Where a thick hose arrives at a robot's gripper, it must be held off the gripper's boom. The boom has a round pad of 46 mm with two M8 threads 28 mm apart; measure from the point midway between them. The hose clamp is fixed by one M6 screw to an upright face that is parallel to the row of threads and 40 mm beside it. The screw is 105 mm above the pad and 35 mm along the row, to the left as one faces the clamp with the threads behind it, and the clamp holds the hose's centre 140 mm above the pad. The hose tugs with up to 100 N in any direction as the wrist moves. 300 a year are needed.

The clamp's face stands square to the pad, so a strip bent once joins them. The worst tug is square to the upright: 100 N at 140 mm is 14 Nm. With 6 mm sheet, 56 mm wide at the bend, the stress is 14 Nm over 56 × 6²/6 mm³, or 42 MPa, which S235 bears easily. The 6 mm also holds the M6 thread, so the clamp needs no nut.

The foot is 56 mm square with two 9 mm holes. The upright leans to one side, because the clamp's screw is 35 mm off the middle, and it narrows toward its top at 125 mm, where there is less to carry. I round the corners at the knees with 30 mm and those at the top with 8 mm, so that a swinging hose finds no sharp point there. Left square, the foot's two free corners would stick out 9 mm past the pad, where the hose can chafe on them, so I round them with 8 mm too.

It is laser-cut, bent, tapped and painted.

CAD program (CadQuery, mm):

```python
"""Hose post."""

import cadquery as cq

SHEET_T, SHEET_R = 6, 6
POST_H = 125
OFFSET = 40  # from the foot's screws to the outside of the upright
X0, X1, Y1 = -28, 28, 16  # the foot
CLEAR = 9  # for the M8 foot screws
CLIP_THREAD = 6

knee = SHEET_R + SHEET_T

# Sheet bent once: a foot on z = 0, and an upright whose outside lies at y = -OFFSET
foot = (
    cq.Workplane("YZ", origin=(X0, 0, 0))
    .moveTo(Y1, 0)
    .lineTo(knee - OFFSET, 0)
    .tangentArcPoint((-OFFSET, knee), relative=False)
    .lineTo(-OFFSET, knee + 1)
    .lineTo(SHEET_T - OFFSET, knee + 1)
    .lineTo(SHEET_T - OFFSET, knee)
    .tangentArcPoint((knee - OFFSET, SHEET_T), relative=False)
    .lineTo(Y1, SHEET_T)
    .close()
    .extrude(X1 - X0)
)

upright = (
    cq.Workplane("XZ", origin=(0, SHEET_T - OFFSET, 0))
    .polyline([(X0, knee + 1), (X1, knee + 1), (28, 50), (-12, POST_H), (-58, POST_H), (-28, 50)])
    .close()
    .extrude(SHEET_T)
    .edges("|Y").edges(">>Z[1]").fillet(30)
    .edges("|Y and >Z").fillet(8)
)

post = foot.union(upright)
post = post.edges("|Z and >Y").fillet(8)  # the foot's free corners, where the hose can chafe

# Foot screws
post = (
    post.copyWorkplane(cq.Workplane("XY", origin=(0, 0, SHEET_T)))
    .pushPoints([(-14, 0), (14, 0)])
    .hole(CLEAR, SHEET_T + 1)
)

# Tapped hole of the cable clamp
post = (
    post.copyWorkplane(cq.Workplane("XZ", origin=(0, -OFFSET, 0)))
    .pushPoints([(-35, POST_H - 20)])
    .hole(CLIP_THREAD, SHEET_T + 1)
)

result = post
```
